Sheets of this kind, 425,000 a year, are stacked about 30 mm high to form the fixed core of an outrunner motor. From the centre outward, the stack slides over a 15.9 mm tube with a 2 mm wide key that reaches a radius of 8.8 mm. It carries twelve equally spaced coils, each one layer of six turns of 1.2 mm wire at 1.33 mm pitch, on an insulating coat 0.2 mm thick. The wire is laid in from outside. Fourteen magnets turn round the core at a radius of 21 mm. Each coil links about 0.16 mWb, which alternates at up to 1,040 Hz, and the winding may reach 130 °C.

At about 1 kHz, thick iron would heat itself with eddy currents, so the sheet is 0.35 mm M270-35A, and 85 of them make 29.75 mm. The quantity pays for a progressive die. The strip comes with bonding varnish, which joins the stack when baked.

Each tooth is 3.2 mm wide: 0.16 mWb over 3.2 × 29.75 mm² is 1.7 T, close to saturation. The ring behind the teeth is 2.5 mm deep and carries half that flux. The keyway lies under a tooth, where the ring has most iron behind it.

The outside radius of 20.5 mm leaves a 0.5 mm air gap. The shoes are 8 mm wide, to gather flux and hold the coil in. With the coat on, about 1.8 mm stays open between them, enough for the enamelled wire. Root corners have a 0.5 mm radius, so that the coat covers them evenly.

CAD program (CadQuery, mm):

```python
"""Lamination."""

import math
import cadquery as cq

KEY_W = 2
KEYWAY_R, KEYWAY_W = 9, KEY_W + 0.1
TEETH = 12
SHEET_T = 0.35
CORE_R = 20.5
CORE_BORE = 16
YOKE_R = 10.5
TOOTH_W = 3.2
SHOE_W = 8
SHOE_R = 19.3  # underside of the shoe
SHEET_FILLET = 0.3
COAT_T = 0.2  # epoxy on the slots and end faces


def core(height, grow=0.0):
    """Yoke, teeth and shoes; grow thickens them toward the slots."""
    tooth = (
        cq.Workplane("XY")
        .box(CORE_R, TOOTH_W + 2 * grow, height, centered=(False, True, False))
        .union(
            cq.Workplane("XY", origin=(SHOE_R - grow, 0, 0))
            .box(TOOTH_W, SHOE_W + 2 * grow, height, centered=(False, True, False))
        )
    )
    body = cq.Workplane("XY").circle(YOKE_R + grow).extrude(height)
    for i in range(TEETH):
        body = body.union(tooth.rotate((0, 0, 0), (0, 0, 1), i * 360 / TEETH))
    body = body.intersect(cq.Workplane("XY").circle(CORE_R).extrude(height))

    root_limit = math.hypot(SHOE_R - grow, TOOTH_W)
    roots = body.edges("|Z").filter(
        lambda e: math.hypot(e.Center().x, e.Center().y) < root_limit
    )
    return roots.fillet(SHEET_FILLET + COAT_T - grow)


bore = cq.Workplane("XY").circle(CORE_BORE / 2).extrude(SHEET_T)
keyway = cq.Workplane("XY").box(
    KEYWAY_R, KEYWAY_W, SHEET_T, centered=(False, True, False)
)

result = core(SHEET_T).cut(bore.union(keyway))
```
